At each end of a servo rotor's laminated core, 69 mm across with magnets glued on its outside, a ring must take the balancing weight: up to 15 g mm an end, in metal-filled putty of 2.5 g/cm³, since nothing may be drilled away. It presses onto a ground shaft seat of 34.04 mm, and the front one also sets the core 4 mm from the shaft's 38 mm shoulder. The rotor turns at 3,000 rpm, the ring must not draw flux from the magnets or stand out under them, and 40,000 are wanted a year.

Steel beside the magnets' ends would short part of their flux, so the ring is brass C260. It is blanked with its holes, then bored to 33.96 mm, because the blanked edge of a 4 mm sheet is partly torn and tapered, and would not hold a press fit of 0.08 mm evenly. A 0.5 mm chamfer on one side starts it on the shaft.

The thickness is the 4 mm that the core's position asks for. The outside is 68 mm, half a millimetre inside the core's rim all round, so the magnets can be laid on freely.

Twelve 5 mm holes on a 53 mm circle take the putty. One full hole holds 0.2 g at 26.5 mm, or 5.2 g mm. Five neighbours together give 5.2 x 3.73 = 19 g mm, above the 15 asked for. Holes every 30 degrees let the correction be placed close to where the machine calls for it.

The part in build123d (millimetres):

```python
"""Balance ring."""

from math import cos, radians, sin
from build123d import *

LEAD_IN = 0.5
BALANCE_OD, BALANCE_ID, BALANCE_T = 68, 33.96, 4
BALANCE_PCD, BALANCE_HOLE_D, BALANCE_HOLES = 53, 5, 12


def polar(r, angle):
    return r * cos(radians(angle)), r * sin(radians(angle))


def bolt_circle(pcd, count, start):
    return [polar(pcd / 2, start + k * 360 / count) for k in range(count)]


BALANCE_HOLES_AT = bolt_circle(BALANCE_PCD, BALANCE_HOLES, 0)

with BuildPart() as ring:
    Cylinder(BALANCE_OD / 2, BALANCE_T, align=(Align.CENTER, Align.CENTER, Align.MIN))
    Hole(BALANCE_ID / 2)
    chamfer(ring.edges().filter_by(GeomType.CIRCLE).group_by(SortBy.RADIUS)[0].sort_by(Axis.Z)[0], LEAD_IN)
    with Locations(*BALANCE_HOLES_AT):
        Hole(BALANCE_HOLE_D / 2)

result = ring.part
```
